- A gas cell in which infrared light measures water vapour. The light must cross at least 100 mm of gas and arrive with little loss at the walls.
- It lies on a flat aluminium plate held at 70 °C, and must stay as warm, or water condenses.
- At one end sits a source, at the other a detector. Each has a spigot 11.9 mm across that enters 4 mm, a flange 44 × 24 mm with two M3 screws 32 mm apart, and an O-ring 12 × 1.5.
- Gas comes and goes from above, by M5 fittings, at 0.03 MPa.
- The neighbouring cell's side is 28 mm from this one's axis.
- Combustion gas: oxygen, carbon dioxide, water.
- Make 150 a year.

I make the cell a solid block, because a thick aluminium body takes the plate's temperature all along. It is 44 mm wide like the flanges, which leaves 6 mm to the neighbour, 30 mm high and 120 mm long. Less two 4 mm spigots, that gives a light path of 112 mm.

The path is a 12 mm bore, drilled slightly under size from both ends to meet in the middle, then honed to 12 mm right through and polished to Ra 0.2 µm. Plating copies the wall beneath it, and a wall left as drilled, at Ra 1.6 µm or more, would scatter light of 2.6 µm and lose much of it. The bore is then gilded over nickel: gold reflects infrared well, so light that strikes the wall still arrives, and wet gas doesn't tarnish it.

Each end has a 14.5 mm recess, 2 mm deep, for the O-ring, and two blind M3 threads. The gas ports are 96 mm apart on top, 8 mm inside the spigots' ends, so little gas is left unflushed. Two M4 screws pass through the block, one on each side of the bore, and pull it onto the plate; 7.7 mm of metal stay between them and the bore.

The part in CadQuery (millimetres):

```python
"""Infrared cell."""

import cadquery as cq

PITCH = {3: 0.5, 4: 0.7, 5: 0.8, 6: 1, 8: 1.25, 10: 1.5, 12: 1}  # ISO metric threads; M12 is fine
CLEAR = {3: 3.4, 4: 4.5, 5: 5.5, 6: 6.6, 8: 9}  # ISO 273 clearance holes

CELL_W, CELL_H, CELL_BORE, CELL_SPIGOT = 44, 30, 12, 4
LIGHT_PATH = 112
CELL_LENGTH = LIGHT_PATH + 2 * CELL_SPIGOT
CELL_SCREWS = [(-16, -25), (16, 25)]
CELL_PORTS = [(0, -48), (0, 48)]
CELL_ENDS = [
    cq.Plane(origin=(0, s * CELL_LENGTH / 2, CELL_H / 2), xDir=(1, 0, 0), normal=(0, s, 0))
    for s in (-1, 1)
]
CELL_END_SCREWS = [(-16, 0), (16, 0)]


def tap(plane, points, d, depth):
    """A blind thread is drilled three pitches deeper."""
    core, deep = d - PITCH[d], depth + 3 * PITCH[d]
    tool = (
        cq.Workplane("XZ")
        .polyline([
            (0, 0),
            (d / 2, 0),
            (d / 2, -depth),
            (core / 2, -depth),
            (core / 2, -deep),
            (0, -deep - 0.3 * core),
        ])
        .close()
        .revolve(360, (0, 0), (0, 1))
        .val()
    )
    return cq.Workplane(plane).pushPoints(points).eachpoint(lambda loc: tool.moved(loc), True)


top = cq.Plane(origin=(0, 0, CELL_H), xDir=(1, 0, 0), normal=(0, 0, 1))

cell = (
    cq.Workplane("XY")
    .box(CELL_W, CELL_LENGTH, CELL_H, centered=(True, True, False))
    .faces("<Y")
    .workplane(centerOption="CenterOfMass")
    .hole(CELL_BORE)
)
for end in CELL_ENDS:
    # for O-rings 12 x 1.5
    cell = cell.copyWorkplane(cq.Workplane(end)).circle(14.5 / 2).cutBlind(-2)

cell = cell.copyWorkplane(cq.Workplane(top)).pushPoints(CELL_SCREWS).hole(CLEAR[4], CELL_H)

# M5 gas ports and the passages behind them
cell = cell.cut(tap(top, CELL_PORTS, 5, 5))
cell = cell.copyWorkplane(cq.Workplane(top)).pushPoints(CELL_PORTS).hole(2.5, CELL_H / 2 - 4)

for end in CELL_ENDS:
    cell = cell.cut(tap(end, CELL_END_SCREWS, 3, 7))

result = cell
```
